Joins a drone's arm tube to its motor, its speed controller and a rod that carries a charging loop.

- Datum: where the motor's axis (z, up) crosses the tube's axis (x, outward).
- Tube: 25 mm outside, with a 3.2 mm hole on top at x = -60, arriving from -x and ending at x = -43. Three supply and signal leads come out of it.
- Motor foot: 40 mm across, seated at z = 20, with a 16 mm centre bore, free up to a bearing 2 mm above the seat, and four M4 threads on a 28 mm circle. A turning screw head, 9.5 mm across, dips 1.8 mm below the seat. Three 2.2 mm leads come down at x = -31. On half the mounts a riser, 40 mm across with the same bore and circle of holes, lifts the motor by 60 mm.
- Controller: a flat plate, 75 x 42 mm, facing up at z = -15 from x = -43 to 32. Its body is 52 x 22 x 10 mm; M3 holes at (-23, 17.8) and (3, -17.8).
- Rod: 12 mm, on z = 0 from x = 44 outward, give or take 1.5 mm, with flats 8 mm apart over its first 20 mm. It is laid in from above, with an M4 screw at x = 53, and held sideways within 0.2 mm.
- Loads: 42 N thrust, 1.2 N m motor torque, 100 N by hand.
- 120 a year in black, and 40 in red.

Four neighbours meet at set positions, and the motor needs a true seat, so I mill the mount from 6061.

The body is a shell with 1.5 mm sides, pocketed from below, where the controller then closes it. Under the motor the metal is 4 mm thick. The four screws clamp this solid seat between their heads and the motor. A 15.6 mm spigot centres the motor within about 0.2 mm, and its 13 mm bore clears the turning screw head.

The tube is bonded 33 mm deep in a 29 mm sleeve and stops on a 2.5 mm end wall. An 18 mm hole there passes the leads. A tapped hole on top takes a locating screw against twist. The motor's own leads go up through a 16 x 7 mm slot at x = -30.

For the rod there is a saddle, open above, 12.2 mm wide with a 1 mm lead-in. Its 6.5 mm floor gives the M4 screw its thread.

CAD program (FreeCAD, mm):

```python
"""Motor mount. Origin where the motor's axis crosses the tube's. The tube is bonded in its sleeve, and the speed controller closes it from below."""

import math
import FreeCAD as App
import Part
from FreeCAD import Vector

M4_CLEAR = 4.5
GLUE_GAP = 0.1  # on the diameter, in metal
SLEEVE_D = 29  # round the tube
CABLE_BORE = 18
TUBE_D = 25
MOUNT_FACE = 20  # the motor's seat above the tube's axis
RISER_D = 40
MOUNT_DECK, MOUNT_POCKET_TOP, MOUNT_BOTTOM = 17.5, 16, -15  # the motor screws clamp the solid seat between their heads and the motor
MOUNT_L, MOUNT_W, MOUNT_MID, MOUNT_WALL = 82, 42, -9, 1.5
MOUNT_END_X, MOUNT_END_T, MOUNT_SLEEVE_X, MOUNT_LOCATOR_X = -43, 2.5, -76, -60  # the tube stops on the end wall
MOUNT_CORNER_R = 5.5
SADDLE_X, SADDLE_W, SADDLE_FLOOR, SADDLE_RIM, SADDLE_LEAD = (42, 60), 16, 6.5, 1, 1  # the rod is laid in from above
LOOP_SCREW_X = 53
PHASE_SLOT_X = -30
ESC_SCREWS, ESC_BOSS_R, ESC_TAP_DEPTH = ((-23, 17.8), (3, -17.8)), 3, 8
SPIGOT_D, SPIGOT_BORE, SPIGOT_H = 15.6, 13, 1.7  # centres the motor
MOTOR_PCD = 28  # four M4
OUTRIGGER_D = 12
TONGUE_T = 8
TONGUE_PLAY = 0.2


def polar(radius, angle, about=(0, 0)):
    return about[0] + radius * math.cos(math.radians(angle)), about[1] + radius * math.sin(math.radians(angle))


MOTOR_HOLES = [polar(MOTOR_PCD / 2, a) for a in (45, 135, 225, 315)]
FRONT = (MOUNT_MID + (MOUNT_L - MOUNT_W) / 2, 0)  # centres of the body's round ends
BACK = (MOUNT_MID - (MOUNT_L - MOUNT_W) / 2, 0)


def prism(turns, z, height):
    """A prism whose outline runs counterclockwise, tangent to circles (centre, radius).

    A negative radius turns clockwise, and a zero radius is a sharp corner."""
    normals = []
    for (c1, r1), (c2, r2) in zip(turns, turns[1:] + turns[:1]):
        dx, dy = c2[0] - c1[0], c2[1] - c1[1]
        lean = math.acos(round((r1 - r2) / math.hypot(dx, dy), 9))
        normals.append(math.degrees(math.atan2(dy, dx) - lean))
    edges, ends = [], []
    for i, (centre, radius) in enumerate(turns):
        start, sweep = normals[i - 1], (normals[i] - normals[i - 1]) % 360
        if radius < 0:
            sweep -= 360
        p, middle, q = [Vector(*polar(radius, start + sweep * t, centre), z) for t in (0, 0.5, 1)]
        if ends and ends[-1].distanceToPoint(p) > 1e-6:
            edges.append(Part.LineSegment(ends[-1], p).toShape())
        if radius:
            edges.append(Part.Arc(p, middle, q).toShape())
        ends += [p, q]
    if ends[-1].distanceToPoint(ends[0]) > 1e-6:
        edges.append(Part.LineSegment(ends[-1], ends[0]).toShape())
    return Part.Face(Part.Wire(edges)).extrude(Vector(0, 0, height))


def flat_end(inset=0, end=0, corner=0):
    """The turns round the flat end of a mount's body, drawn in at its sides and at its flat end."""
    radius = MOUNT_W / 2 - inset
    x = MOUNT_END_X + end + corner
    y = math.sqrt((radius - corner) ** 2 - (x - BACK[0]) ** 2)
    return [(BACK, radius), ((x, y), corner), ((x, -y), corner), (BACK, radius)]


seat, jaw = -TONGUE_T / 2, (OUTRIGGER_D + TONGUE_PLAY) / 2
mount = prism([(FRONT, MOUNT_W / 2)] + flat_end(), MOUNT_BOTTOM, MOUNT_DECK - MOUNT_BOTTOM)

# saddle, filleted into the round end
fillet_y = SADDLE_W / 2 + MOUNT_CORNER_R
fillet_x = FRONT[0] + math.sqrt((MOUNT_W / 2 + MOUNT_CORNER_R) ** 2 - fillet_y ** 2)
saddle = prism(
    [
        (FRONT, MOUNT_W / 2),
        ((fillet_x, -fillet_y), -MOUNT_CORNER_R),
        ((SADDLE_X[1], -SADDLE_W / 2), 0),
        ((SADDLE_X[1], SADDLE_W / 2), 0),
        ((fillet_x, fillet_y), -MOUNT_CORNER_R),
        (FRONT, MOUNT_W / 2),
    ] + flat_end(),
    seat - SADDLE_FLOOR,
    SADDLE_RIM - seat + SADDLE_FLOOR,
)
mount = mount.fuse(saddle).removeSplitter()

x1 = SADDLE_X[0] - jaw + MOUNT_CORNER_R
x2 = SADDLE_X[0] - jaw + MOUNT_W - MOUNT_CORNER_R
y = jaw - MOUNT_CORNER_R
mount = mount.cut(prism([(p, MOUNT_CORNER_R) for p in ((x2, -y), (x2, y), (x1, y), (x1, -y))], seat, TONGUE_T))
rim = [
    e for e in mount.Edges
    if abs(e.CenterOfMass.z - SADDLE_RIM) < 0.01
    and abs(e.CenterOfMass.y) < jaw + 0.01
    and e.CenterOfMass.x > SADDLE_X[0] - jaw - 0.01
]
mount = mount.makeChamfer(SADDLE_LEAD, rim)
mount = mount.cut(Part.makeCylinder(2, SADDLE_FLOOR, Vector(LOOP_SCREW_X, 0, seat - SADDLE_FLOOR)))

# motor seat
riser = Part.makeCylinder(RISER_D / 2, MOUNT_FACE - MOUNT_DECK, Vector(0, 0, MOUNT_DECK))
spigot = Part.makeCylinder(SPIGOT_D / 2, MOUNT_FACE - MOUNT_DECK + SPIGOT_H, Vector(0, 0, MOUNT_DECK))
mount = mount.fuse(riser).fuse(spigot).removeSplitter()
mount = mount.makeChamfer(0.3, [e for e in mount.Edges if abs(e.CenterOfMass.z - MOUNT_FACE - SPIGOT_H) < 0.01])

# pocket, rounded at its end and where the screw bosses meet the walls
boss_1, boss_2 = ESC_SCREWS
room_r = MOUNT_W / 2 - MOUNT_WALL
inner = room_r - MOUNT_CORNER_R
reach = ESC_BOSS_R + MOUNT_CORNER_R
side = math.sqrt(reach ** 2 - (boss_1[1] - inner) ** 2)
dx, dy = boss_1[0] - BACK[0], boss_1[1] - BACK[1]
span = math.hypot(dx, dy)
angle = math.atan2(dy, dx) + math.acos((inner ** 2 + span ** 2 - reach ** 2) / (2 * inner * span))
pocket = prism(
    [
        ((boss_2[0] - side, -inner), MOUNT_CORNER_R),
        (boss_2, -ESC_BOSS_R),
        ((boss_2[0] + side, -inner), MOUNT_CORNER_R),
        (FRONT, room_r),
        ((boss_1[0] + side, inner), MOUNT_CORNER_R),
        (boss_1, -ESC_BOSS_R),
        (polar(inner, math.degrees(angle), BACK), MOUNT_CORNER_R),
    ] + flat_end(MOUNT_WALL, MOUNT_END_T, MOUNT_CORNER_R),
    MOUNT_BOTTOM,
    MOUNT_POCKET_TOP - MOUNT_BOTTOM,
)
mount = mount.cut(pocket)

# sleeve
along = Vector(1, 0, 0)
mouth = Vector(MOUNT_SLEEVE_X, 0, 0)
sleeve_l = MOUNT_END_X - MOUNT_SLEEVE_X
mount = mount.fuse(Part.makeCylinder(SLEEVE_D / 2, sleeve_l, mouth, along)).removeSplitter()
mount = mount.cut(Part.makeCylinder((TUBE_D + GLUE_GAP) / 2, sleeve_l, mouth, along))
mount = mount.cut(Part.makeCylinder(CABLE_BORE / 2, sleeve_l + 2 * MOUNT_END_T, mouth, along))
mount = mount.makeChamfer(0.4, [e for e in mount.Edges if abs(e.CenterOfMass.x - MOUNT_SLEEVE_X) < 0.01])
mount = mount.cut(Part.makeCylinder(1.5, SLEEVE_D, Vector(MOUNT_LOCATOR_X, 0, 0)))

# openings in the deck
cuts = [Part.makeCylinder(SPIGOT_BORE / 2, 10, Vector(0, 0, MOUNT_POCKET_TOP))]
cuts += [Part.makeCylinder(M4_CLEAR / 2, 10, Vector(x, y, MOUNT_POCKET_TOP)) for x, y in MOTOR_HOLES]
cuts.append(prism([((PHASE_SLOT_X, 4.5), 3.5), ((PHASE_SLOT_X, -4.5), 3.5)], MOUNT_POCKET_TOP, 10))
cuts += [Part.makeCylinder(1.5, ESC_TAP_DEPTH, Vector(x, y, MOUNT_BOTTOM)) for x, y in ESC_SCREWS]
for tool in cuts:
    mount = mount.cut(tool)

result = mount.removeSplitter()
Part.show(result)
```
